Under a crop-spraying drone a sealed 450 W motor spins a 70 mm disc, and this part carries the motor and brings 8 L/min of liquid onto the disc close to its shaft. Down from the motor's face: the face is 46 mm across with M3 threads at three of four quarter points on a 19.5 mm radius; an open-ended cover, 56 mm outside and 51 inside, has four 3.4 mm screw holes at 3.5 mm, midway between the quarter points, and ends at 7 mm; a check valve with an M10 x 1 stem 8 mm long enters from the free quarter at 14 mm; the disc's 11.2 mm boss starts at 28 mm, and its surface lies at 36 mm, with ribs from 18 mm radius outward. The motor needs cooling, the liquids are corrosive, and 400 are wanted a year.

The liquid passes right under the motor, so it can cool it if the base conducts. I turn it from 6061 aluminium and anodise it against the chemicals.

It is 56 mm across, flush with the cover, and 30 mm high. A spigot of 50.6 mm fits inside the cover, with four radial M3 threads to hold it. Three 3.4 mm holes pass the motor's screws from below.

The valve's thread leads into a 6.5 mm drilling, which meets an upright one 11.2 mm from the axis. There 8 L/min runs at 4 m/s; a 5 mm bore would make it 6.8. The liquid lands outside the boss and inside the ribs, which can then spread it.

A 32 mm nose carries the outlet down to 6 mm above the disc. The central bore is 13 mm, so the boss turns clear in it, and 1.45 mm of metal remains between bore and feed.

The part in CadQuery (millimetres):

```python
"""Atomiser base. z points up, the motor's face lies at z = -159, and the valve enters from +x."""

import cadquery as cq

PITCH = {2: 0.4, 3: 0.5, 4: 0.7, 5: 0.8, 6: 1, 8: 1.25, 10: 1, 20: 1.5}  # from M10 on, the fine threads of the spray line
CLEAR = {2: 2.4, 3: 3.4, 4: 4.5, 5: 5.5, 6: 6.6, 8: 9}
ATOMISER_D, ATOMISER_SEAM, ATOMISER_DECK, ATOMISER_FLOOR, ATOMISER_NOSE = 56, -166, -159, -183, -189
VALVE_Z = -173
FEED_X = 11.2
FEED_D = 6.5
ATOMISER_SCREWS = [(-19.5, 0), (0, 19.5), (0, -19.5)]
HOUSING_SCREWS, HOUSING_SCREW_Z = (45, 135, 225, 315), -162.5


def blind_tap(x, z, d, depth):
    """A threaded hole that enters from +x. A blind thread has its tap drill three pitches deeper."""
    mouth = cq.Workplane("YZ", origin=(x, 0, z))
    thread = mouth.circle(d / 2).extrude(-depth)
    pilot = mouth.circle((d - PITCH[d]) / 2).extrude(-(depth + 3 * PITCH[d]))
    return thread.union(pilot)


ATOMISER_BASE_PROFILE = [(6.5, ATOMISER_NOSE), (15.5, ATOMISER_NOSE), (16, ATOMISER_NOSE + 0.5), (16, ATOMISER_FLOOR), (25.5, ATOMISER_FLOOR), (ATOMISER_D / 2, ATOMISER_FLOOR + 2.5), (ATOMISER_D / 2, ATOMISER_SEAM),
                         (25.3, ATOMISER_SEAM), (25.3, ATOMISER_DECK - 0.8), (24.5, ATOMISER_DECK), (6.5, ATOMISER_DECK)]

valve_feed = cq.Workplane("YZ", origin=(28, 0, VALVE_Z)).circle(FEED_D / 2).extrude(-(28 - FEED_X + 0.5))
nose_feed = cq.Workplane("XY", origin=(FEED_X, 0, ATOMISER_NOSE)).circle(FEED_D / 2).extrude(VALVE_Z - ATOMISER_NOSE + 3.5)
screw_holes = (
    cq.Workplane("XY", origin=(0, 0, ATOMISER_DECK))
    .pushPoints(ATOMISER_SCREWS)
    .circle(CLEAR[3] / 2)
    .extrude(ATOMISER_FLOOR - ATOMISER_DECK)
)

part = (
    cq.Workplane("XZ")
    .polyline(ATOMISER_BASE_PROFILE)
    .close()
    .revolve(360, (0, 0), (0, 1))
    .cut(blind_tap(28, VALVE_Z, 10, 9))
    .cut(valve_feed)
    .cut(nose_feed)
    .cut(screw_holes)
)
for a in HOUSING_SCREWS:
    part = part.cut(blind_tap(25.3, HOUSING_SCREW_Z, 3, 7).rotate((0, 0, 0), (0, 0, 1), a))

result = part
```
